Rain must not get in round the control panel of a cart, which is screwed into an upright 6 mm plate with electrics behind it. The panel has a flat rim of 1.5 mm sheet, 350 x 120, round a sunk tray of 322 x 92. The tray goes through an opening of 324 x 94 in the plate. Six M4 screws hold the rim: three above and three below, at 165 to each side of the centre and on it, 54 up and down. Tightened, the rim should stand 2 mm off the plate, because the knobs must stay behind the deck's edge. It sees -20 to 45 °C, and the panel comes off for repairs. Sixty a year.

The thin rim will bow between screws 165 apart, so the seal has to be soft. Closed-cell foam 3 mm thick, pressed to 2, gives by a third at little force and doesn't soak up water.

It is a plain frame, 350 x 120 outside like the rim and 324 x 94 inside like the opening, so the band is 13 wide all round and the tray passes freely. Six 4.5 holes clear the screws. At the middle ones 3.75 of foam is left on the outside and 4.75 on the inside, so there is an unbroken strip both ways.

It is cut by laser, which needs no die for 60 a year. A self-adhesive back keeps it on the rim when the panel is taken off. Nothing solid stops the rim at 2 mm, so the screws have to be tightened with care.

The part in FreeCAD (millimetres):

```python
"""Panel gasket."""

import FreeCAD as App
import Part
from FreeCAD import Vector

SIDES = (-1, 1)  # below, above
CLEAR = {3: 3.4, 4: 4.5, 5: 5.5, 6: 6.6, 8: 9, 10: 11, 12: 13.5}  # ISO 273 medium
PANEL_W = 350
PANEL_H = 120
PAN_W, PAN_H, PANEL_SCREWS = 322, 92, (330, 108)
PANEL_OPENING = (PAN_W + 2, PAN_H + 2, 2)
GASKET_T = 3
PANEL_SCREW_SPOTS = [(a * PANEL_SCREWS[0] / 2, b * PANEL_SCREWS[1] / 2) for a in (-1, 0, 1) for b in SIDES]


def rounded_plate(width, height, radius):
    plate = Part.makeBox(width, height, GASKET_T, Vector(-width / 2, -height / 2, 0))
    corners = [e for e in plate.Edges if abs(e.CenterOfMass.z - GASKET_T / 2) < 1e-6]
    return plate.makeFillet(radius, corners)


# at its free thickness
gasket = rounded_plate(PANEL_W, PANEL_H, 3).cut(rounded_plate(*PANEL_OPENING))
for x, y in PANEL_SCREW_SPOTS:
    gasket = gasket.cut(Part.makeCylinder(CLEAR[4] / 2, GASKET_T + 2, Vector(x, y, -1)))

result = gasket
Part.show(result)
```
